Inside a slim swinging tower, one upright member joins a foot plate to a head plate and carries the drive that lifts a syringe sled. Datum: the swing axis at the tower's underside; x toward the nose, z up, in mm.

- It stands on the foot at z 12. The foot's upstand rises inside it to z 26 and takes M4 screws at y ±12, z 17, and from both sides at x 7.5, z 20.
- The head plate butts on its front at x 30, z 294 to 302: M4 at y ±12, z 298.
- A NEMA 17 stepper sits behind that front at z 264. The idler, on an M4 screw at z 34, must move 3 mm to tighten the belt.
- Circuit board behind the front: four M3, 40 × 80 apart, about z 155.
- Rubber buffers, M3, on the front at y 23, z 35 and 227.
- The sled's optical switch, on the front: two M3 at y 6 and 14, z 240.5. A cable clip, behind the front: M4 at y 0, z 100.5.
- Two covers rest on its sides at y ±30. The left is screwed from outside at x 22, z 17 and 297; the right from within at x 10, z 33, 104, 230 and 295.
- The needle pushes up with 60 N at x 101.
- 600 a year; the top may lean 0.2 mm.

The brief describes a front face and two side faces, which is a channel. A standard 60 × 30 × 3 section in aluminium 6063-T6 fits between the covers and leaves 54 mm inside for the 42 mm motor and the board. It is sawn to 290 mm. The web is milled and drilled in one set-up, and the flanges are drilled in a jig.

Stiffness is the test. The needle's 60 N acts 80 mm from the section's centroid, a moment of 4.8 N m. With I = 29,000 mm⁴ the top leans by 4,800 × 290² / (2 × 69,000 × 29,000) = 0.1 mm. Stress at the motor's pilot hole is about 4 MPa.

The idler gets a slot of 7.5 × 4.5 mm, which gives the 3 mm for tightening. Board screws are countersunk in the web, so the sled can pass close in front. The left flange has 8 mm holes opposite the right cover's screws, and a driver reaches through them.

The model, in OpenSCAD:

```openscad
// Frame. Channel 60 x 30 x 3: the sled motor and the board lie in it.

$fn = 96;
eps = 0.01;

// rotations that point z along the way
MINUS_X = [0, -90, 0];
PLUS_Y = [-90, 0, 0];
MINUS_Y = [90, 0, 0];

CLEAR_3 = 3.4;
CLEAR_4 = 4.5;
SINK_3 = 6.8;  // countersink for ISO 10642
CLIP_REACH = 10.5;
BOARD_HOLES = [80, 40];
BELT_PITCH = 2;
NEMA17 = [42.3, 31, 24];
TOWER_CLIP_Z = 90;
SHELL_SCREW_X = 22;
SHELL_SCREW_Z = [17, 297];
HIDDEN_SCREW_X = 10;
HIDDEN_SCREW_Z = [33, 104, 230, 295];
TOWER_FOOT_Z = [4, 12];
HEAD_Z = [294, 302];
WEB_X = 30;
CHANNEL_W = 60;
CHANNEL_T = 3;
FRAME_SCREW_Y = 12;
FLANGE_SCREW = [7.5, 20];
SLED_PINION = 20;
SLED_BELT = 250;
SLED_MOTOR_Z = 264;
SLED_IDLER_Z = SLED_MOTOR_Z - (SLED_BELT - SLED_PINION) * BELT_PITCH / 2;
SLED_RANGE = [-109, 21];
BUMPER_Y = 23;
BUMPER_D = 12;
VANE_PIN = [34, 10];
TOWER_BOARD_Z = 155;
SLED_AT = [84, 9, 24];
BLOCK_Z = [126, 176];
SWITCH_HOLES = [[-4, 13.5], [4, 13.5]];

function across(x, spots) = [for (s = spots) [x, s[0], s[1]]];

function grid(length, width, about = [0, 0]) =
    [for (i = [-1, 1], j = [-1, 1]) [about[0] + i * length / 2, about[1] + j * width / 2]];

FRAME_SCREWS = [
    for (z = [TOWER_FOOT_Z[1] + 5, (HEAD_Z[0] + HEAD_Z[1]) / 2], y = [-FRAME_SCREW_Y, FRAME_SCREW_Y]) [y, z]
];
BLOCK_TOP = SLED_AT[2] + BLOCK_Z[1] + SLED_RANGE[1];
BUMPERS = [
    [BUMPER_Y, SLED_AT[2] + BLOCK_Z[0] + SLED_RANGE[0] - BUMPER_D / 2],
    [BUMPER_Y, BLOCK_TOP + BUMPER_D / 2]
];
SLED_SWITCH = [VANE_PIN[1], BLOCK_TOP + 6];
FLANGE_Y = CHANNEL_W / 2;

low = TOWER_FOOT_Z[1];
high = HEAD_Z[1];

module block(x, y, z) {
    translate([x[0], y[0], z[0]])
        cube([x[1] - x[0], y[1] - y[0], z[1] - z[0]]);
}

// Round holes from the spots along way, open at both ends.
module holes(spots, way, d, depth) {
    for (spot = spots)
        translate(spot) rotate(way) translate([0, 0, -eps])
            cylinder(d = d, h = depth + 2 * eps);
}

module countersunk(spots, way, clear, sink, depth) {
    holes(spots, way, clear, depth);
    for (spot = spots)
        translate(spot) rotate(way) translate([0, 0, -eps])
            cylinder(r1 = sink / 2 + eps, r2 = clear / 2 - eps, h = (sink - clear) / 2 + 2 * eps);
}

module frame() {
    difference() {
        block([0, WEB_X], [-FLANGE_Y, FLANGE_Y], [low, high]);
        block([-eps, WEB_X - CHANNEL_T], [-FLANGE_Y + CHANNEL_T, FLANGE_Y - CHANNEL_T], [low - eps, high + eps]);

        // NEMA 17 pilot
        holes([[WEB_X, 0, SLED_MOTOR_Z]], MINUS_X, 2 * 11.1, CHANNEL_T);
        // the idler slides to tighten the belt; its screw is reached from the front
        hull()
            holes([for (i = [-1, 1]) [WEB_X, 0, SLED_IDLER_Z + i * (7.5 - CLEAR_4) / 2]], MINUS_X, CLEAR_4, CHANNEL_T);

        holes(across(WEB_X, grid(NEMA17[1], NEMA17[1], [0, SLED_MOTOR_Z])), MINUS_X, CLEAR_3, CHANNEL_T);
        holes(across(WEB_X, FRAME_SCREWS), MINUS_X, CLEAR_4, CHANNEL_T);
        holes([[WEB_X, 0, TOWER_CLIP_Z + CLIP_REACH]], MINUS_X, 4, CHANNEL_T);
        holes([[FLANGE_SCREW[0], -FLANGE_Y, FLANGE_SCREW[1]]], PLUS_Y, CLEAR_4, CHANNEL_W);
        holes(across(WEB_X, BUMPERS), MINUS_X, 3, CHANNEL_T);
        holes(across(WEB_X, [for (s = SWITCH_HOLES) SLED_SWITCH + s]), MINUS_X, 3, CHANNEL_T);
        countersunk(across(WEB_X, grid(BOARD_HOLES[1], BOARD_HOLES[0], [0, TOWER_BOARD_Z])),
            MINUS_X, CLEAR_3, SINK_3, CHANNEL_T);
        holes([for (z = SHELL_SCREW_Z) [SHELL_SCREW_X, -FLANGE_Y, z]], PLUS_Y, 3, CHANNEL_T);
        holes([for (z = HIDDEN_SCREW_Z) [HIDDEN_SCREW_X, -FLANGE_Y, z]], PLUS_Y, 8, CHANNEL_T);  // way in for the driver
        holes([for (z = HIDDEN_SCREW_Z) [HIDDEN_SCREW_X, FLANGE_Y, z]], MINUS_Y, CLEAR_3, CHANNEL_T);
    }
}

frame();
```
